A robot stands on a round steel column, and this part ties the column to a concrete floor.

- The column is a tube 914 mm across with a 10 mm wall. It stands centred on the part's upper face and is joined to it for good.
- Twelve M30 floor anchors stand on a circle of 990 mm, the first at 15° from the robot's forward axis. Their washers are 56 mm across.
- Worst case: a tipping moment of 40 kN m from any side.
- The part must lie inside a floor circle of 1,200 mm.
- Indoors, 0 to 50 °C, washed down.
- 1,000 a year.

The tipping moment pulls the worst anchor with 4 × 40 / (12 × 0.99) = 13.5 kN. I use a flat ring of S235, which welds well to the column, plasma-cut from 25 mm plate. No die or pattern is needed.

The anchor stands 38 mm outside the tube. Its pull bends a 239 mm share of the ring with 0.51 kN m, which gives about 21 MPa. The plate therefore stays stiff under the column.

The outside is 1,060 mm, so each washer keeps 7 mm to the edge and 10 mm to the tube, where the weld runs. Anchor holes are 33 mm.

The middle is open at 820 mm. That saves 104 kg and leaves a 37 mm ledge inside the tube. Four 8 mm holes on this ledge hold the ring while its rims are chamfered by 0.5 mm.

The model, in OpenSCAD:

```openscad
// Pedestal foot.

$fn = 96;

RIM_CHAMFER = 0.5;
PEDESTAL_FOOT_D = 1060;
PEDESTAL_FOOT_T = 25;
ANCHOR_CIRCLE = 990;
PEDESTAL_FOOT_BORE = 820;
ANCHOR_HOLE_D = 33;
HOLD_CIRCLE = 864;
HOLD_D = 8;
eps = 0.01;

// Children evenly spaced on a level circle.
module ring(circle, count, start = 0) {
    for (k = [0 : count - 1])
        rotate([0, 0, start + 360 * k / count])
            translate([circle / 2, 0, 0])
                children();
}

// A flat ring with its cut edges broken, above and below.
module pedestal_foot_blank() {
    r = PEDESTAL_FOOT_D / 2;
    bore = PEDESTAL_FOOT_BORE / 2;
    t = PEDESTAL_FOOT_T;
    c = RIM_CHAMFER;
    rotate_extrude($fn = 360)
        polygon([
            [bore + c, 0], [r - c, 0], [r, c], [r, t - c],
            [r - c, t], [bore + c, t], [bore, t - c], [bore, c]
        ]);
}

// A through hole with both rims chamfered.
module anchor_hole() {
    r = ANCHOR_HOLE_D / 2;
    t = PEDESTAL_FOOT_T;
    c = RIM_CHAMFER;
    rotate_extrude()
        polygon([
            [0, -eps], [r + c + eps, -eps], [r, c],
            [r, t - c], [r + c + eps, t + eps], [0, t + eps]
        ]);
}

difference() {
    pedestal_foot_blank();

    ring(ANCHOR_CIRCLE, 12, 15)
        anchor_hole();

    // fixture screws, on the ledge inside the column
    ring(HOLD_CIRCLE, 4)
        translate([0, 0, -1])
            cylinder(d = HOLD_D, h = PEDESTAL_FOOT_T + 2);
}
```
